A soft roller follows the steering cam of a pool cleaner, and this is the axle it turns on. The roller is 10 mm across and 4 wide, with a bore of 4.25. One face looks at a plastic boss, 0.3 mm away, with a hole of 3.92 mm that is parallel for its first 2.8 mm and at least 6.7 mm deep in all. The other face looks at a turning wheel, 2.4 mm away; play can use up 1.15 mm of that gap. The cam's flank comes within 4.4 mm of the axis. The roller must stay on and turn freely, and the axle must not work loose. Side load is up to 25 N, in chlorinated or salted water. At four per cleaner we need 60,000 a year.

At 60,000 a year a headed pin is the natural choice: one blow forms the head from wire, with almost no waste. The steel is 316, for the pool water.

The shank is 4 mm. It leaves 0.25 mm of play in the roller, and a press of 0.08 mm in the boss. A plain shank would be held only by that press, which slackens as the plastic creeps. So a knurl is rolled on it from 5.3 to 7.3 mm below the head, 4.1 mm across its crests, which bite 0.09 mm into the wall of the hole. The ridges between its 30 straight grooves keep the pin from turning. Its end toward the head is square, and the plastic that springs back behind it keeps the pin from creeping out. The parallel part of the hole runs from 4.5 to 7.3 mm below the head, so the knurl lies wholly within it and 0.8 mm clear of the roller. On assembly it passes through the roller's bore with 0.15 mm to spare. Strength doesn't decide the size: 25 N × 2.3 mm / 6.3 mm³ = 9 MPa.

The head is 1 mm thick. With 0.2 mm of play under it, 1.2 mm remains to the turning wheel, just above the 1.15 mm that play can take. It is 6.5 mm across, enough to hold the roller on, and stays 1.1 mm clear of the cam's flank.

The length of 11 mm covers the roller and its play and leaves 6.5 mm in the boss, so the end stays inside the 6.7 mm hole. The tip is chamfered to find the hole.

The part in CadQuery (millimetres):

```python
"""Follower pin, knurled and pressed into the plastic boss. Z = 0 is the underside of the head, and the shank points to +Z"""

import cadquery as cq

FOLLOWER_PIN_D = 4
FOLLOWER_PIN_L = 11
FOLLOWER_HEAD = (6.5, 1)
FOLLOWER_KNURL = (5.3, 7.3, 4.1)  # start and end below the head, and width across the crests
KNURL_GROOVES, KNURL_DEPTH = 30, 0.15  # rolling moves the metal of the grooves into the crests


def follower_pin_section():
    r, (head_d, head_h) = FOLLOWER_PIN_D / 2, FOLLOWER_HEAD
    start, end, crests = FOLLOWER_KNURL  # square toward the head, sloped toward the tip
    return [(0, -head_h), (head_d / 2 - 0.3, -head_h), (head_d / 2, 0.3 - head_h), (head_d / 2, 0), (r, 0),
            (r, start), (crests / 2, start), (crests / 2, end - 0.3), (r, end), (r, FOLLOWER_PIN_L - 0.6), (r - 0.3, FOLLOWER_PIN_L), (0, FOLLOWER_PIN_L)]


part = cq.Workplane("XZ").polyline(follower_pin_section()).close().revolve(360, (0, 0), (0, 1))

# grooves of the knurl
start, end, crests = FOLLOWER_KNURL
groove = (
    cq.Workplane("XY", origin=(0, 0, start))
    .polyline([(crests / 2 - KNURL_DEPTH, 0), (crests / 2 + 0.05, -KNURL_DEPTH - 0.05), (crests / 2 + 0.05, KNURL_DEPTH + 0.05)])
    .close()
    .extrude(end - start)
    .val()
)
grooves = cq.Workplane("XY").polarArray(0, 0, 360, KNURL_GROOVES).eachpoint(lambda loc: groove.moved(loc))

result = part.cut(grooves)
```
